- This part separates two layers of cooling tubes in a clamp, and passes the clamp force from one to the other.
- Heights are from the lower tubes' axes; radii are from the centre of the tube ring.
- Lower layer: five tubes, 35 mm outside, at radii 534, 588, 642, 696 and 750 mm, height 0.
- Upper layer: four such tubes at 588, 642, 696 and 750 mm, height 54 mm.
- M8 studs pass at radii 615, 669 and 723 mm, and pull the layers together with 2,500 N each.
- A fourth M8 stud, at 559 mm, ends here. Its nut, on an 18 mm spring washer, presses down on this part with 2,500 N.
- The clamp members above and below must stay clear of it.
- It sits in oil at 0 to 80 °C; 600 are needed a year.

Between the two layers there are 54 − 35 = 19 mm of free height. I add a 4.5 mm seat for each layer, which makes the bar 28 mm high. The seats set the pitch of the tubes both ways, and they are shallow enough to keep the clamp members apart.

It is mild steel bar, 25 mm wide and sawn to 258 mm, so it runs 21 mm past the outer tube axes. Five seats are milled in the underside and four in the top, all 35.3 mm in diameter so that they hug the tube.

The innermost lower tube has nothing above it, so the stud at 559 mm bears on the plain top face. With 2,000 N on that tube, 25 mm from the stud, the bar sees only 2,000 × 25 / 2,091 = 24 MPa at the hole. All four holes are 9 mm, clear for M8, so the bar can settle on the tubes. It is zinc plated after machining.

The model, in build123d:

```python
"""Middle bar. Its underside is z = 0, 13 mm above the lower tubes' axes; x is the radius from the ring's centre."""

from build123d import *

TUBE_D = 35
PITCH = 54  # between rows and between layers
ROW = {n: 750 - (n - 1) * PITCH for n in range(1, 6)}
BAR_W = 25
MIDDLE_H = 28
SEAT_D = TUBE_D + 0.3  # squeezed by 0.1, the tube bears on the seats' flanks, 42 degrees from its crown
MIDDLE_SEAT = (MIDDLE_H + TUBE_D - PITCH) / 2
OVERHANG, INNER_OVERHANG = 21, 19
SOCKET_ROOM = 10  # from the short bolt to the top bar, for a socket on its nut
BOLT_R = [ROW[n] - PITCH / 2 for n in range(1, 4)] + [ROW[4] - INNER_OVERHANG - SOCKET_ROOM]
MIDDLE_ENDS = (ROW[5] - OVERHANG, ROW[1] + OVERHANG)
LOWER_ROWS = list(ROW.values())
UPPER_ROWS = LOWER_ROWS[:4]
HOLE_M8 = 9


def seated_bar(ends, high, seat, above=(), below=()):
    """A radial bar on z = 0, with tube seats in its top and its underside."""
    with BuildPart() as bar:
        with BuildSketch(Plane.XZ):
            with Locations((ends[0], 0)):
                Rectangle(ends[1] - ends[0], high, align=Align.MIN)
            with Locations(*[(r, high - seat + SEAT_D / 2) for r in above], *[(r, seat - SEAT_D / 2) for r in below]):
                Circle(SEAT_D / 2, mode=Mode.SUBTRACT)
        extrude(amount=BAR_W / 2, both=True)
    return bar.part


with BuildPart() as bar:
    add(seated_bar(MIDDLE_ENDS, MIDDLE_H, MIDDLE_SEAT, above=UPPER_ROWS, below=LOWER_ROWS))
    with Locations(*[(r, 0) for r in BOLT_R]):
        Hole(HOLE_M8 / 2)

result = bar.part
```
